3,000 a year: the pin on which a pair of half rollers turns in a mecanum wheel. The wheel runs on wet, gritty tunnel floors.

Measure from the pin's middle. The pin turns in two 6 mm bushes, whose flanges end 10 mm out on each side. A half roller slides on from each end. Its metal core has a thrust face that must keep 0.3 mm from the flange, and 18.7 mm further out a 2 mm floor, which is screwed against the pin's end with an M3 × 8 screw. Pin and rollers then turn as one.

The floor pushes on one half roller with up to 110 N, at most 31 mm from the middle, and with 71 N along the pin, 9 mm off its axis. A worn roller must come off with one screw, again and again.

Float decides the length: 10 + 0.3 + 18.7 = 29 mm each way, so 58 mm in all. The cores clamp against the ends, and no shims are needed.

At this quantity the pin should need almost no machining. Ground 303 stainless bar, h8, already has the 6 mm running surface. It is sawn, then each end is faced, chamfered by 0.5 mm and tapped. 303 cuts freely and stands the wet.

The worst bending is at the bush flange: 110 N × 21 mm + 71 N × 9 mm = 2.9 N m. On a section modulus of 21 mm³ that is about 140 MPa, some 60% of the yield of annealed 303.

The M3 threads are 8 mm deep. The screw enters 6 mm, two diameters of steel thread, which stands repeated roller changes.

The model, in FreeCAD:

```python
"""Roller axle."""

import FreeCAD as App
import Part
from FreeCAD import Vector

PITCH = {3: 0.5, 4: 0.7, 5: 0.8, 6: 1}
EDGE = 0.5  # lead-in chamfer
PIN_D = 6
PIN_REACH = 29
PIN_TAP = 8


def tapped(point, direction, size, depth):
    """Blind thread, drilled three pitches deeper."""
    thread = Part.makeCylinder(size / 2, depth, point, direction)
    drill = Part.makeCylinder((size - PITCH[size]) / 2, depth + 3 * PITCH[size], point, direction)
    return thread.fuse(drill)


axle = Part.makeCylinder(PIN_D / 2, 2 * PIN_REACH, Vector(0, 0, -PIN_REACH))
axle = axle.makeChamfer(EDGE, [e for e in axle.Edges if isinstance(e.Curve, Part.Circle)])
for end in (1, -1):
    axle = axle.cut(tapped(Vector(0, 0, end * PIN_REACH), Vector(0, 0, -end), 3, PIN_TAP))

result = axle.removeSplitter()
Part.show(result)
```
